Two range sensors need a home at the end of a drone's right wing, in the piece that closes it. They are 8 mm across and 10 mm long, see a 65 degree cone, and must look 14 degrees down on bearings of 61 and 119 degrees from the nose, with nothing in view. The wing ends in a rib of 152 mm chord and 19 mm thickness; measured aft from its leading edge, a 10 mm carbon spar stands out 4 mm at 56 mm, a 4 mm peg 3 mm at 116 mm, and the aileron's 2 mm hinge pin 30 mm at 130 mm. The tip is glued to this rib, whose two windows for the leads lie 11 to 43 mm and 71 to 103 mm aft. The wing is nylon, bonded to the spar 260 mm inboard, and works down to -15 °C. The tip carries about 3 N of lift at 3 g. Yearly need: 50.

A doubly curved shell with two angled sockets suits sintered PA12, built up from its flat rib. The skin is 0.8 mm and the rib 1 mm.

The tip is 50 mm long. Its leading edge sweeps back and its end turns up 13 mm. The sensors sit in blisters of the underside, 19 mm out. From each window a conical scoop opens at 32.5 degrees to its axis, half of the sensor's view, so the tip's own skin stays out of sight.

In the cold the nylon wing shrinks along the spar by 0.11 x 0.26 x 35 = 1.0 mm. The spar's hole is therefore 6.5 mm deep, which leaves 2.5 mm beyond its end, and takes no glue.

The hinge pin's bore runs right through to the outside. The pin goes in that way, and can be drawn to free the aileron. Two windows in the rib pass leads and powder.

The model, in build123d:

```python
"""Right wing tip. x runs forward, y left and z up, from the wing's root: the rib lies at y = -625, and its leading edge at x = 64, z = 15. The left tip is built first, then mirrored."""

import math
from bisect import bisect
from dataclasses import dataclass
from functools import cache
from build123d import *

UP, DOWN, AHEAD, AFT, LEFT, RIGHT = (Vector(v) for v in ((0, 0, 1), (0, 0, -1), (1, 0, 0), (-1, 0, 0), (0, 1, 0), (0, -1, 0)))
SKIN = 0.8
BOND = 0.1  # glue line
FULLNESS = 2.3  # of the hulls' sections; 2 is an ellipse
TRAILING_EDGE = 1.0
NOSE_X, NOSE_Z, STERN_X = 374, 135.5, -238
POD = ((NOSE_X - 0.2, NOSE_Z - 3, NOSE_Z + 3, 3, 3, 3, 0.5, 0.5),
       (368, 121, 149, 16, 16, 16, 0.5, 0.5),
       (352, 107, 160, 30, 30, 30, 0.5, 0.5),
       (320, 92, 173, 44, 44, 44, 0.5, 0.5),
       (270, 80, 185, 56, 57, 56, 0.49, 0.48),
       (200, 71, 192, 61, 62, 62, 0.47, 0.44),
       (100, 67, 193, 61, 63, 63, 0.45, 0.4),
       (0, 66, 191.5, 53, 60, 58, 0.45, 0.37),
       (-75, 65, 189.5, 36, 50, 45, 0.42, 0.33),
       (-150, 57, 190.5, 21, 31, 28, 0.23, 0.21),
       (-200, 45.5, 191.5, 16, 17, 21.5, 0.11, 0.145),
       (STERN_X, 49, 189, 14, 7, 15.5, 0.09, 0.105))
GROOVE = (0.5, 0.3)  # width and depth of the seam round the tip's corner
DOWN_SENSOR_X = -60
SENSOR_D, SENSOR_L = 8, 10  # range sensors
NOSE_SENSOR = (368, 0, 124)  # another range sensor, in the drone's nose; it looks straight ahead
ROOT_Y, WING_Z = 75, 169  # the left wing's root in the drone's own axes, in which the sensors' places are given
WING_SPLIT = 365  # a wing is longer than the printer
WING_TIP = (50, 117, 6, 13, 4)  # length; how far the leading and trailing edges fall back; upturn; squareness
TIP_SENSORS, TIP_SENSOR_DIP = ((-5, 719, 179, 61), (-38, 719, 180.5, 119)), 14  # x, y, z and bearing; their cones meet those of nose and tail at the horizon, and nothing of the aircraft is in their view
SENSOR_VIEW, SCOOP_D, SCOOP_L = 65, 5.6, 35  # a scoop in the tip's underside starts round their two windows and leaves their cone free
CORNER_SEAM = ((30, 672), (36, 641), (68, 602))  # an arc round the tip's front corner, seen from above
TIP_THICK = 0.035  # thickness over chord at the very end
END_RIB = 1.0
JOINT_WINDOWS = ((0.07, 0.28), (0.47, 0.68))  # in the bonded end ribs
SPAR_X = 8
SPAR_D = 10
PEG_X, PEG_D = -52, 4  # clocks the bonded sections
CONE = ((-398, 71.8, 98.8, 13.3, 13.3, 13.3, 0.5, 0.5),
        (-425, 73, 111, 15, 15, 13, 0.38, 0.45),
        (-455, 76, 118, 15.5, 17, 16, 0.36, 0.4),
        (-510, 82, 119, 14.5, 17, 17, 0.45, 0.42),
        (-570, 89, 115, 11.5, 12, 12, 0.5, 0.48),
        (-620, 95, 108, 6.5, 6.5, 6.5, 0.5, 0.5))
HINGE_PIN_D = 2


@dataclass(frozen=True)
class Panel:
    """A straight-tapered flying surface along y, with one hinged flap and its servo."""

    span: float
    lead: tuple  # x of the leading edge at root and tip
    trail: tuple
    rise: float
    thick: float
    camber: float
    hinge: tuple  # (x, y) of the hinge line's ends
    horn_y: float  # along the hinge
    servo: tuple  # the servo's shaft: ahead of the hinge, and above it

    def row(self, y):
        f = y / self.span
        return (y, self.lead[0] + f * (self.lead[1] - self.lead[0]), self.trail[0] + f * (self.trail[1] - self.trail[0]), f * self.rise, self.thick)

    def middle(self, x, y):
        """The point of the camber line at x, y."""
        _, lead, trail, rise, _ = self.row(y)
        u = (lead - x) / (lead - trail)
        return Vector(x, y, rise + 4 * self.camber * (lead - trail) * u * (1 - u))

    def half(self, x, y):
        _, lead, trail, _, thick = self.row(y)
        return foil_half((lead - x) / (lead - trail), lead - trail, thick)

    def body(self, y0, y1, wall=0.0):
        return Solid.make_loft([foil(foil_points(self.row(y), self.camber, wall)) for y in (y0, y1)], ruled=True)

    def tip(self, sizes, wall=0.0, count=9):
        """The rounded end beyond the span; with a wall, the room in it."""
        length, nose, tail, upturn, squareness = sizes
        outlines = []
        for k in range(7 if wall else count + 1):
            u = 1 - (1 - k / count) ** 2
            y, lead, trail, rise, thick = self.row(self.span + u * length)
            lead -= nose * (1 - math.sqrt(1 - 0.96 * u**squareness)) / 0.8
            trail, rise, thick = trail - tail * u**2, rise + upturn * u**3, thick - (thick - TIP_THICK) * u**2.2
            front, back, chord = lead - (2.8 + 10 * u**2) * wall, trail + (15 + 14 * u**2) * wall, lead - trail
            points = foil_points((y, front, back, rise, (thick * chord - (2.4 + 1.2 * u**2) * wall) / (front - back)), 0)
            outlines.append(foil([p + UP * 4 * self.camber * (lead - p.X) * (p.X - trail) / chord for p in points]))
        return Solid.make_loft(outlines)

    @property
    def hinge_length(self):
        return (self.middle(*self.hinge[1]) - self.middle(*self.hinge[0])).length

    @property
    def frame(self):
        """The flap's axes: y along the hinge, x forward along its chord."""
        start, end = (self.middle(*p) for p in self.hinge)
        along, ahead = (end - start).normalized(), start - self.middle(self.row(start.Y)[2], start.Y)
        up = ahead.cross(along).normalized()
        return Plane(start, x_dir=along.cross(up), z_dir=up).location


WING = Panel(span=625, lead=(84, 64), trail=(-112, -88), rise=15, thick=0.125, camber=0.02, hinge=((-73, WING_SPLIT), (-66, 625)), horn_y=62, servo=(42, -3.5))


def block(x0, x1, y0, y1, z0, z1):
    return Solid.make_box(x1 - x0, y1 - y0, z1 - z0, Plane((x0, y0, z0)))


def rod(start, end, d):
    way = Vector(end) - Vector(start)
    return Solid.make_cylinder(d / 2, way.length, Plane(start, z_dir=way))


def foil_half(u, chord, thick):
    """Half thickness of a NACA four-digit section at u of its chord."""
    return 5 * thick * chord * (0.2969 * math.sqrt(u) - 0.126 * u - 0.3516 * u**2 + 0.2843 * u**3 - 0.1036 * u**4) + u * TRAILING_EDGE / 2


def foil_points(row, camber, wall=0.0, count=12):
    """Points from the trailing edge under the section, round its nose and back; with a wall, those of its inside."""
    y, lead, trail, rise, thick = row
    chord, end = lead - trail, 1.0

    def point(turn):
        u = 1 - math.cos(turn)
        return Vector(lead - u * chord, y, rise + 4 * camber * chord * u * (1 - u) + math.copysign(foil_half(u, chord, thick), turn))

    while wall and foil_half(end, chord, thick) < wall + 0.4:
        end -= 0.002
    turns = [math.acos(1 - end) * k / count for k in range(-count, count + 1)]
    if not wall:
        return [point(t) for t in turns]
    return [point(t) + Vector(0, 1, 0).cross(point(t - 0.005) - point(t + 0.005)).normalized() * wall for t in turns]


def foil(points):
    return Wire([Edge.make_spline(points, parameters=list(range(len(points)))), Edge.make_line(points[-1], points[0])])


def hull_pace(rows, x):
    """A measure along the hull that is dense where a nose is round."""
    return math.sqrt((NOSE_X if rows is POD else rows[0][0] + 100) - x)


def hull_row(rows, x):
    """The row at x, on smooth curves through the given ones."""
    at, s = [hull_pace(rows, r[0]) for r in rows], hull_pace(rows, x)
    k = min(max(bisect(at, s) - 1, 0), len(rows) - 2)
    step = at[k + 1] - at[k]
    t = (s - at[k]) / step

    def slope(j, i):
        a, b = max(j - 1, 0), min(j + 1, len(rows) - 1)
        return step * (rows[b][i] - rows[a][i]) / (at[b] - at[a])

    return (x, *((1 + 2 * t) * (1 - t) ** 2 * rows[k][i] + t * (1 - t) ** 2 * slope(k, i) + t * t * (3 - 2 * t) * rows[k + 1][i] + t * t * (t - 1) * slope(k + 1, i) for i in range(1, 8)))


def hull_width(row, z, wall=0.0):
    """Half width of a row at height z."""
    _, belly, back, low, middle, high, round_low, round_high = row
    u = (z - belly - wall) / (back - belly - 2 * wall)
    end, cap = (low, max(1 - u / min(round_low, 0.5), 0)) if u < 0.5 else (high, max(1 - (1 - u) / min(round_high, 0.5), 0))
    return (middle - wall + (end - middle) * math.cos(math.pi * u) ** 2) * max(1 - cap**FULLNESS, 0) ** (1 / FULLNESS)


def prism(outline, start, end):
    """A flat outline, drawn out along its normal from start to end."""
    face = outline.faces()[0] if not isinstance(outline, Wire) else Face(outline)
    way = max((UP, LEFT, AHEAD), key=lambda v: abs(v.dot(face.normal_at())))
    return Solid.extrude(face.moved(Location(way * (start - way.dot(face.center())))), way * (end - start))


def facing(at, way):
    """A place whose z points along way."""
    return Plane(at, z_dir=way).location


def opposite(place):
    """The same place on the right side."""
    plane = Plane(place)
    return Plane(*(Vector(v.X, -v.Y, v.Z) for v in (plane.origin, plane.x_dir, plane.z_dir))).location


def both(place):
    return [place, opposite(place)]


def sensor_socket(place):
    return place * rod((0, 0, -SENSOR_L - 1.2), (0, 0, 9), SENSOR_D + 2.4)


def sensor_bore(place):
    return [place * rod((0, 0, -SENSOR_L), (0, 0, 16), SENSOR_D + 2 * BOND), place * rod((0, 0, -SENSOR_L - 2), (0, 0, -1), SENSOR_D / 2)]


def belly_z(x, y=0.0):
    row = hull_row(POD, x)
    return next(z for k in range(2000) if hull_width(row, z := row[1] + k * 0.02) >= abs(y))


def tip_sensor(x, y, z, bearing):
    turn, dip = math.radians(bearing), math.radians(TIP_SENSOR_DIP)
    return facing((x, y, z), (math.cos(turn) * math.cos(dip), math.sin(turn) * math.cos(dip), -math.sin(dip)))


WING_AT = Pos(0, ROOT_Y, WING_Z)
SENSORS = [Plane(NOSE_SENSOR, x_dir=LEFT, z_dir=AHEAD).location,
           *(p for s in TIP_SENSORS for p in both(tip_sensor(*s))),
           facing((CONE[-1][0], 0, (CONE[-1][1] + CONE[-1][2]) / 2), AFT),
           facing((DOWN_SENSOR_X, 0, belly_z(DOWN_SENSOR_X) + 0.8), DOWN)]
SPAR_START, SPAR_END = WING.middle(SPAR_X, 3), WING.middle(SPAR_X, WING.span + 6)
SPAR_AT = facing(SPAR_START, SPAR_END - SPAR_START)
FROM_WING = WING_AT.inverse()


def rib_windows(panel, y, windows, rim=2.5):
    _, lead, trail, _, _ = panel.row(y)
    with BuildSketch(Plane.XZ) as holes:
        for shares in windows:
            front, back = (lead - u * (lead - trail) for u in shares)
            centre = panel.middle((front + back) / 2, y)
            with Locations((centre.X, centre.Z)):
                SlotOverall(front - back, min(2 * (min(panel.half(front - 2, y), panel.half(back + 2, y)) - rim), front - back - 1))
    return [prism(face, y - 2, y + 2) for face in holes.sketch.faces()]


def on_spar(y0, y1, d):
    return SPAR_AT * rod((0, 0, y0 - SPAR_START.Y), (0, 0, y1 - SPAR_START.Y), d)


def peg(y, before, after, d):
    at = WING.middle(PEG_X, y)
    return rod(at + RIGHT * before, at + LEFT * after, d)


def corner_seam(body, width, depth):
    """What the seam round the tip's corner takes from a body's upper and lower face."""
    with BuildSketch() as plan:
        with BuildLine():
            ThreePointArc(*CORNER_SEAM)
        trace(line_width=width)
    return [prism(plan.sketch, 0, 40).cut(Pos(0, 0, dz) * body) for dz in (depth, -depth)]


@cache
def make_wing_tip():
    """Carries two range sensors in blisters of its underside, and guides the aileron's pin."""
    eyes, hinge = [FROM_WING * p for p in SENSORS[1:5:2]], WING.frame * Pos(0, WING.hinge_length, 0)
    blisters = [p * rod((0, 0, -SENSOR_L - 1.2), (0, 0, 0), SENSOR_D + 2.4) for p in eyes]
    spread = SCOOP_L * math.tan(math.radians(SENSOR_VIEW / 2))
    scoops, scoop_walls = ([p * Pos(0, 0, -wall) * Solid.make_cone(r, r + spread, SCOOP_L) for p in eyes] for r, wall in ((SCOOP_D / 2, 0), (SCOOP_D / 2 + 0.6, 1)))
    with BuildPart() as room:
        add(WING.tip(WING_TIP, SKIN))
        add([block(-120, 100, WING.span - 1, WING.span + END_RIB, -20, 50), on_spar(WING.span, SPAR_END.Y + 1.5, SPAR_D + 2), peg(WING.span, 0, 3, PEG_D + 2),
             *(sensor_socket(p) for p in eyes), *scoop_walls, hinge * block(-30, HINGE_PIN_D, -2, WING_TIP[0], -20, 20)], mode=Mode.SUBTRACT)
        for backing in corner_seam(WING.tip(WING_TIP, SKIN), GROOVE[0] + 1.4, GROOVE[1]):
            add(backing, mode=Mode.SUBTRACT)
    with BuildPart() as tip:
        add([WING.tip(WING_TIP), *blisters])
        add(room.part, mode=Mode.SUBTRACT)
        add([on_spar(WING.span - 1, SPAR_END.Y + 0.5, SPAR_D + 2 * BOND), peg(WING.span, 1, 4, PEG_D + 2 * BOND), *rib_windows(WING, WING.span, JOINT_WINDOWS),
             *(h for p in eyes for h in sensor_bore(p)), hinge * rod((0, -2, 0), (0, WING_TIP[0], 0), HINGE_PIN_D + 2 * BOND)], mode=Mode.SUBTRACT)
        for cut in (*scoops, *corner_seam(WING.tip(WING_TIP), *GROOVE)):
            add(cut, mode=Mode.SUBTRACT)
    return tip.part


left = make_wing_tip()

with BuildPart() as part:
    add(left.mirror(Plane.XZ))

result = part.part
```
